- Links motor, brake and encoder to the input of a robot joint's reducer.
- Distances run from the reducer's input face:
  - input: 70 mm outside diameter to centre on, six M4 threads 4.5 mm deep on a 61 mm circle;
  - motor rotor: ring with 72 mm bore, from 1.5 to 55.5 mm, bonded on;
  - tail bearing: 17 × 30 × 7 mm, from 65 to 72 mm;
  - brake hub: 14 mm bore, from 78 to 94 mm, with a 5 × 5 × 16 mm key;
  - encoder magnet: 6 mm across, its seat at 117.5 mm. The shaft reaches it through a 12 mm hole that starts at 113 mm.
- Torque: 9 N m peak from the motor, 6 N m from the brake. Speed up to 320 rpm.
- Dry, inside a sealed housing.
- 200 a year.

Five bought parts must share one axis, so four of the seats are turned in one chucking, from 7075-T6 bar, and the recess in the big end is then cut true to them. The alloy is light, and being non-magnetic it does not draw off the field of the encoder's magnet.

The big end has a recess 3 mm deep that centres on the input. Its 71.96 mm body leaves a thin glue gap under the rotor, which stops against a 75 mm collar.

Screws through the whole 56 mm body would be long. Counterbores from behind leave 31 mm under the heads, so M4 × 35 screws reach 4 mm into the input.

The shaft then steps down: 17.01 mm for a light press in the bearing, 13.98 mm for the brake, and 8 mm at the tip, which clears its hole by 2 mm all round. Even on the 11 mm left beside the keyseat, 6 N m gives only about 23 MPa.

The part in build123d (millimetres):

```python
"""Base rotor shaft."""

import math
from dataclasses import dataclass
from build123d import *

def sin(degrees):
    return math.sin(math.radians(degrees))


def cos(degrees):
    return math.cos(math.radians(degrees))


def ring(d, count, start=0):
    """Points on a bolt circle."""
    return [(d / 2 * cos(start + 360 * k / count), d / 2 * sin(start + 360 * k / count)) for k in range(count)]


def corners(x, y):
    return [(a, b) for a in (-x, x) for b in (-y, y)]


COUNTERBORE = {3: 5.8, 4: 7.5, 5: 9.5, 6: 11, 8: 15}
PILOT = 3
TIE_ANGLE = 40
BRAKE_PILOT = 2
BRAKE_RECESS = (16, 2)
SHAFT_TIP = 8
MAGNET_D = 6
MAGNET_SINK = 1.5
ENCODER_GAP = 2.5


@dataclass(frozen=True)
class Joint:
    """One size of rotary joint. The reducer's flange seats on z = 0, its output looks up, and the motor hangs below."""
    name: str
    size: int
    ratio: int
    flange_d: float
    flange_t: float
    flange_bolts: tuple  # circle, count, thread
    body_d: float
    body_depth: float
    out_d: float
    out_z: float
    out_bolts: tuple
    shaft_d: float
    bore: float
    in_d: float
    in_z: float
    in_bolts: tuple
    stator_d: float
    stack: float
    winding: float
    rim: float
    gap_d: float
    rotor_bore: float
    hub_length: float
    bearing: tuple  # bore, outside, width
    brake_d: float
    brake_length: float
    brake_bore: float
    brake_bolts: tuple
    key: tuple  # width, length
    seat_t: float
    neck_d: float
    case_d: float
    cap: str
    cap_d: float
    cap_bore: float
    tie_r: float
    tie_thread: int
    lead_d: float

    @property
    def rotor_z(self):
        return self.in_z - self.hub_length + 0.5

    @property
    def in_grip(self):
        return min(self.hub_length, 31)

    @property
    def stack_z(self):
        return self.rotor_z + 2

    @property
    def floor_z(self):
        return self.stack_z - self.winding - 4

    @property
    def back_z(self):
        return self.floor_z - 11

    @property
    def brake_z(self):
        return self.back_z + BRAKE_PILOT

    @property
    def key_z(self):
        return self.brake_z - 5 - self.key[1] / 2

    @property
    def tail_z(self):
        return self.brake_z - self.brake_length

    @property
    def end_z(self):
        return self.tail_z - 32

    @property
    def lead_hole(self):
        return self.lead_d + 0.5

    @property
    def ties(self):
        return corners(self.tie_r * cos(TIE_ANGLE), self.tie_r * sin(TIE_ANGLE))


BASE = Joint("Base", 45, 160, flange_d=195, flange_t=16, flange_bolts=(180, 18, 6), body_d=160, body_depth=44, out_d=134, out_z=32, out_bolts=(100, 12, 8),
             shaft_d=62, bore=52, in_d=70, in_z=-52, in_bolts=(61, 6, 4), stator_d=115, stack=50, winding=6.5, rim=2, gap_d=87, rotor_bore=72, hub_length=56,
             bearing=(17, 30, 7), brake_d=84, brake_length=42, brake_bore=14, brake_bolts=(72, 3, 5), key=(5, 16),
             seat_t=8, neck_d=168, case_d=124, cap="Base cap", cap_d=124, cap_bore=118, tie_r=51, tie_thread=4, lead_d=4)
UP = (Align.CENTER, Align.CENTER, Align.MIN)
CUT = Mode.SUBTRACT


def disc(d, z0, z1, mode=Mode.ADD, at=((0, 0),)):
    """A round step or bore between two heights."""
    with Locations(*[(x, y, min(z0, z1)) for x, y in at]):
        Cylinder(d / 2, abs(z1 - z0), align=UP, mode=mode)


def break_rims(builder, size, *rims):
    """Chamfers the circles given as (diameter, height)."""
    circles = builder.edges().filter_by(GeomType.CIRCLE)
    chamfer([e for e in circles if any(abs(2 * e.radius - d) < 1e-3 and abs(e.arc_center.Z - z) < 1e-3 for d, z in rims)], size)


def keyseat(shaft_d, z, key):
    """For a parallel key of DIN 6885, on the +x side."""
    with BuildSketch(Plane((shaft_d / 2, 0, z), x_dir=(0, 0, 1), z_dir=(1, 0, 0)), mode=Mode.PRIVATE) as slot:
        SlotOverall(key[1], key[0])
    extrude(slot.sketch, -0.6 * key[0], mode=CUT)


j = BASE

journal, hub_end, seat = j.bearing[0], j.in_z - j.hub_length, j.rotor_bore - 0.04
neck_z, magnet_z = j.tail_z + BRAKE_RECESS[1] + 1, j.tail_z - ENCODER_GAP
with BuildPart() as shaft:
    disc(j.in_d + 5, j.rotor_z + j.stack + 4, j.in_z + PILOT)
    disc(seat, hub_end, j.in_z)
    disc(journal + 2.5, j.floor_z - 1, j.in_z)
    disc(journal + 0.01, j.back_z + 2, j.in_z)  # k5
    disc(j.brake_bore - 0.02, neck_z, j.in_z)
    disc(SHAFT_TIP - 0.02, magnet_z - MAGNET_SINK, j.in_z)
    disc(MAGNET_D + 0.1, magnet_z - MAGNET_SINK, magnet_z, CUT)  # centres the encoder's magnet
    disc(j.in_d + 0.02, j.in_z, j.in_z + PILOT, CUT)  # H7, centres on the reducer's input
    break_rims(shaft, 0.4, (j.in_d + 0.02, j.in_z + PILOT), (journal + 0.01, j.back_z + 2), (j.brake_bore - 0.02, neck_z))
    break_rims(shaft, 0.3, (SHAFT_TIP - 0.02, magnet_z - MAGNET_SINK))
    disc(j.in_bolts[2] + 0.2, hub_end, j.in_z, CUT, ring(*j.in_bolts[:2]))
    if j.in_grip < j.hub_length:
        disc(COUNTERBORE[j.in_bolts[2]], hub_end, j.in_z - j.in_grip, CUT, ring(*j.in_bolts[:2]))
    keyseat(j.brake_bore, j.key_z, j.key)

result = shaft.part
```
